The post of a rover's camera head, with the servo that turns the head, should be built on the bench and then fixed to the rover's floor plate from above as one unit; this part is its base, ten a year. The head goes on the post later, and weighs about 1.3 kg with it. About the head's turning axis (x tailward), the floor has four M4 threads at 60 × 82 mm, and an opening 68 mm wide from 28 mm ahead of the axis to 110 mm behind it. The post is a tube of 70 mm outside and 58 mm inside with four M3 threads on a 64 mm circle at 45°, and the servo inside it has four M2.5 threads in its underside, 40 × 22 mm apart, centred 12 mm behind the axis.

Post and servo both have their threads underneath, so their screws must go in from below before the unit is fitted, and the heads need somewhere to go. All eight lie over the floor's opening and hang into it, so a flat plate with plain holes is enough, without countersinks or spacers.

I cut it by laser from 4 mm 5052-H32. The load is small: 1.3 kg with its centre about 130 mm above the floor and 3 g makes 5.0 N m, or 41 N on each rear or front screw 60 mm apart.

The plate is 78 × 96 mm with R6 corners. That leaves 7 mm or more from the M4 holes' centres to the edge. It is centred 1 mm behind the axis.

The four M4 holes lie outside the post, where a key reaches them from above. All holes are clearance holes; the threads are in the neighbours.

The model, in build123d:

```python
"""Head foot. Carries the neck (the head's post) and the pan servo, and is screwed down from above.

The head's turning axis stands at x = HEAD_X, not at the origin; x points to the tail, and the underside lies at z = 0.
"""

from build123d import *

CLEAR = {2: 2.4, 2.5: 2.9, 3: 3.4, 4: 4.5, 5: 5.5}


def round_about(radius, count, z, start=0):
    """Places evenly spaced on a circle about z."""
    return [Rot(0, 0, start + 360 * k / count) * Pos(radius, 0, z) for k in range(count)]


def corners_of(dx, dy, x=0, y=0):
    return [(x + i * dx / 2, y + j * dy / 2) for i in (-1, 1) for j in (-1, 1)]


HEAD_X = -178
FRAME_T = 4
HEAD_FOOT = (78, 96)
SERVO_BACK_SCREWS = corners_of(40, 22, 12)
NECK_SCREW_R = 32
NECK_SCREWS = [(HEAD_X + at.position.X, at.position.Y) for at in round_about(NECK_SCREW_R, 4, 0, 45)]
PAN_SCREWS = [(HEAD_X + x, y) for x, y in SERVO_BACK_SCREWS]
HEAD_SCREWS = corners_of(60, 82, HEAD_X)


def holes(d, spots):
    with Locations(*spots):
        Circle(d / 2, mode=Mode.SUBTRACT)


with BuildPart() as foot:
    with BuildSketch():
        with Locations((HEAD_X + 1, 0)):
            RectangleRounded(*HEAD_FOOT, 6)
        for d, spots in ((4, HEAD_SCREWS), (3, NECK_SCREWS), (2.5, PAN_SCREWS)):
            holes(CLEAR[d], spots)
    extrude(amount=FRAME_T)

result = foot.part
```
